- Pivot of a robot finger's joint, which swings 90° several times a minute under load; 1,600 a year.
- Datum: the joint's middle plane, x along the pin; mm.
- The outer link's two ears, of aluminium 7075-T6, hold the pin fast. Near ear: bore 3.00, x −9.2 to −7.2, with a recess 6.4 in diameter outside it. Far ear: bore 2.50, from x 7.2 outward.
- The inner link turns on the pin with two bushes, bore 3.0, at x −7.1 to −4.1 and 4.1 to 7.1. In half of the joints a rope sheave's bush, bore 3.0, also turns on it, at x −4.05 to −1.05.
- The pin may not stand out beyond x ±10: fingers rub past each other.
- Load: 900 N across the pin, half at each bush.
- Goes in from one side, once both links are in place. Open to dust, indoors.

The pin must sit tight in two ears, run smoothly in the bushes between them and go in from one side. That calls for steps. The far end is 2.51 mm, the running length 2.97 mm and the near end 3.01 mm. Each press fit has 0.01 mm of interference, and neither touches its bore until the last few millimetres. An interference of 0.03 mm would be twice too tight: the aluminium round these bores yields from about 0.015 mm on.

Bending decides the steel. Half the load acts 1.6 mm from an ear: 450 N × 1.6 mm on the 2.51 mm end (1.55 mm³) gives about 460 MPa. Stainless 420, turned, hardened and ground, bears that and gives the bushes a hard track that does not rust.

A flat head, 6 mm wide and 0.6 mm thick, stops the pin at the right depth. Head and tip both end at x 9.8, inside the limit.

The part in build123d (millimetres):

```python
"""Long pin. It lies along z, head first: z = 0 is the head's underside, at x = -9.2 from the joint's middle plane."""

import math
from collections import namedtuple
from build123d import *

Joint = namedtuple("Joint", "gap cheek cheek_r ear face floor room")
PLAY = 0.1  # beside a moving piece
KNUCKLE = Joint(gap=4.1, cheek=7.1, cheek_r=4.15, ear=7.2, face=9.2, floor=4.35, room=8.9)
PIN_D = 3
PIN_TIP = 2.5
PIN_PLAY = 0.03
PIN_PRESS = 0.01  # the aluminium ears yield from about 0.015 on
PIN_HEAD = 6
PIN_HEAD_T = 0.6


def spot(axis, along, a, b):
    return Vector({"X": (along, a, b), "Y": (a, along, b), "Z": (a, b, along)}[axis])


def outline(axis, along, corners):
    """A closed sketch across an axis, from corners (a, b) or (a, b, radius)."""
    points, ends, edges = [spot(axis, along, *c[:2]) for c in corners], [], []
    for k, (corner, p) in enumerate(zip(corners, points)):
        back, on = (points[k - 1] - p).normalized(), (points[(k + 1) % len(points)] - p).normalized()
        r, half = corner[2] if len(corner) > 2 else 0, math.radians(back.get_angle(on)) / 2
        reach = r / math.tan(half)
        ends.append((p + back * reach, p + (back + on).normalized() * (r / math.sin(half) - r) if r else None, p + on * reach))
    for k, (start, middle, end) in enumerate(ends):
        if (start - ends[k - 1][2]).length > 1e-6:
            edges.append(Edge.make_line(ends[k - 1][2], start))
        if middle is not None:
            edges.append(Edge.make_three_point_arc(start, middle, end))
    return Face(Wire(edges))


def turn(profile, mode=Mode.ADD):
    """Revolves (radius, z) about Z."""
    revolve(outline("Y", 0, profile), Axis.Z, mode=mode)


def pin_profile(joint):
    """Pressed into both ears; bushes and sheave run on the length between. (radius, z) from the head to the tip."""
    press, run, tip, end = (PIN_D + PIN_PRESS) / 2, (PIN_D - PIN_PLAY) / 2, (PIN_TIP + PIN_PRESS) / 2, 2 * joint.face + PIN_HEAD_T
    near, far = joint.face - joint.ear, joint.face + joint.ear - PLAY / 2
    return [(PIN_HEAD / 2 - 0.15, -PIN_HEAD_T), (PIN_HEAD / 2, 0.15 - PIN_HEAD_T), (PIN_HEAD / 2, 0), (press, 0), (press, near - 0.3), (run, near), (run, far - 0.25), (tip, far),
            (tip, end - 0.5), (tip - 0.2, end)]


profile = pin_profile(KNUCKLE)
bore = 0

with BuildPart() as piece:
    turn([(bore / 2, profile[0][1]), *profile, (bore / 2, profile[-1][1])])

result = piece.part
```
